This board roofs a cabinet's litter room and carries 18 kg of supplies between two side walls 768 mm apart and 508 deep. Measured from the front edge, each wall presents bolts at 60 and 448, their 6.5 mm heads 24 from the wall for bought cams 15 across and 12 deep, and 6 mm dowels standing out up to 19 at 92 and 416; a 19 mm steel bar supports the board from below at 160, a 6 mm back enters 5 deep from below with its middle at 485, and a 4 mm back stands 5 deep in the upper face at 496. Two doors turn 4 mm below on sprung pins, in bushes with 9 mm shanks, 8 long, at 10.5 from the front and 359 either side of the middle; the pins must be releasable from above, and a door catch fixes underneath at 29, with 2.9 mm screws 52 apart. We need 10,000 a year for damp, dusty rooms.

Painted MDF, 768 x 508 x 15, does this with the bar's help: the bar is stiffer than the board, so the shelf stays off the doors. It is sawn, routed and bored, then sealed and painted.

The cam bores go in the underside, where supplies don't cover them and nobody sees them, and leave 3 mm of board. The two back grooves are 6.8 and 4.8 wide, each 5 deep. Because the backs stand 11 mm apart, the grooves miss each other by 5.2 mm and 10 mm of board remains at each; in line, only 5 would.

Each bush gets a hole 9 across and 9 deep, with 6 mm left above it. A 2 mm hole goes on through, so a nail can push the sprung pin down. The catch gets two 2 mm pilot holes, 12 deep. The front edges have a 1 mm chamfer so that paint holds.

The model, in FreeCAD:

```python
"""Shelf."""

import FreeCAD as App
import Part
from FreeCAD import Vector

WIDTH = 800
DEPTH = 508
BOARD, EASE, OVERHANG = 15, 1, 1
INNER = WIDTH - 2 * (BOARD + OVERHANG)
FLOOR_L = 482  # depth of the cabinet's floor; the lower back stands directly behind it
PANEL, LOWER_BACK_T, GROOVE_D, PANEL_PLAY = 4, 6, 5, 0.8
LOWER_GROOVE, UPPER_GROOVE = LOWER_BACK_T + PANEL_PLAY, PANEL + PANEL_PLAY
LOWER_BACK_Y, UPPER_BACK_Y = FLOOR_L + LOWER_BACK_T / 2, DEPTH - 12  # their middles, staggered to leave the shelf strong
CAM_D, CAM_H, CAM_EDGE = 15, 12, 24
CAM_YS = (60, DEPTH - 60)
DOWEL_YS = (92, DEPTH - 92)
BOLT_HOLE = 7
PILOT_DEPTH = 12
DOWEL_D = 6
DOWEL_IN_EDGE = 19
DOOR_T = 15
PIVOT_IN, PIVOT_Y = 25, 10.5
BUSH_HOLE = 9
BUSH_HOLE_DEPTH = 9
RELEASE_HOLE = 2  # through the shelf: a nail pushes the upper pin down to take the door off
PIVOT_X = INNER / 2 - PIVOT_IN
STRIP = 1.5
SCREW_PILOT = 2
POLE_OUT = 1.5
POLE_L = 15
CASE_WALL = 2
CASE_PITCH = 52
POCKET_L = POLE_L - POLE_OUT
CASE_D = POCKET_L + CASE_WALL + 0.5
CATCH_Y = PIVOT_Y + DOOR_T / 2 + STRIP + POLE_OUT  # the case's front
LEFT, RIGHT = -1, 1
HANDS = (LEFT, RIGHT)


def bores(points, diameter, depth):
    """Bores that go up from the underside."""
    return [Part.makeCylinder(diameter / 2, depth, Vector(x, y, 0)) for x, y in points]


def edge_bores(hand, ys, diameter, depth):
    """Bores that go into the board's left or right edge."""
    return [
        Part.makeCylinder(diameter / 2, depth, Vector(hand * INNER / 2, y, BOARD / 2), Vector(-hand, 0, 0))
        for y in ys
    ]


pivots = [(h * PIVOT_X, PIVOT_Y) for h in HANDS]
cams = [(h * (INNER / 2 - CAM_EDGE), y) for h in HANDS for y in CAM_YS]
screws = [(h * CASE_PITCH / 2, CATCH_Y + CASE_D / 2) for h in HANDS]

shelf = Part.makeBox(INNER, DEPTH, BOARD, Vector(-INNER / 2, 0, 0))
front_edges = [e for e in shelf.Edges if e.BoundBox.YMax < 0.01 and e.BoundBox.XLength > 1]
shelf = shelf.makeChamfer(EASE, front_edges)
shelf = shelf.cut(bores(pivots, BUSH_HOLE, BUSH_HOLE_DEPTH))
shelf = shelf.cut(bores(cams, CAM_D, CAM_H))

# Bolt and dowel holes in the edges
for h in HANDS:
    shelf = shelf.cut(edge_bores(h, CAM_YS, BOLT_HOLE, CAM_EDGE))
    shelf = shelf.cut(edge_bores(h, DOWEL_YS, DOWEL_D, DOWEL_IN_EDGE))

for y, z, width in ((LOWER_BACK_Y, 0, LOWER_GROOVE), (UPPER_BACK_Y, BOARD, UPPER_GROOVE)):
    shelf = shelf.cut(Part.makeBox(INNER, width, 2 * GROOVE_D, Vector(-INNER / 2, y - width / 2, z - GROOVE_D)))

shelf = shelf.cut(bores(screws, SCREW_PILOT, PILOT_DEPTH))
shelf = shelf.cut(bores(pivots, RELEASE_HOLE, BOARD))

result = shelf.removeSplitter()
Part.show(result)
```
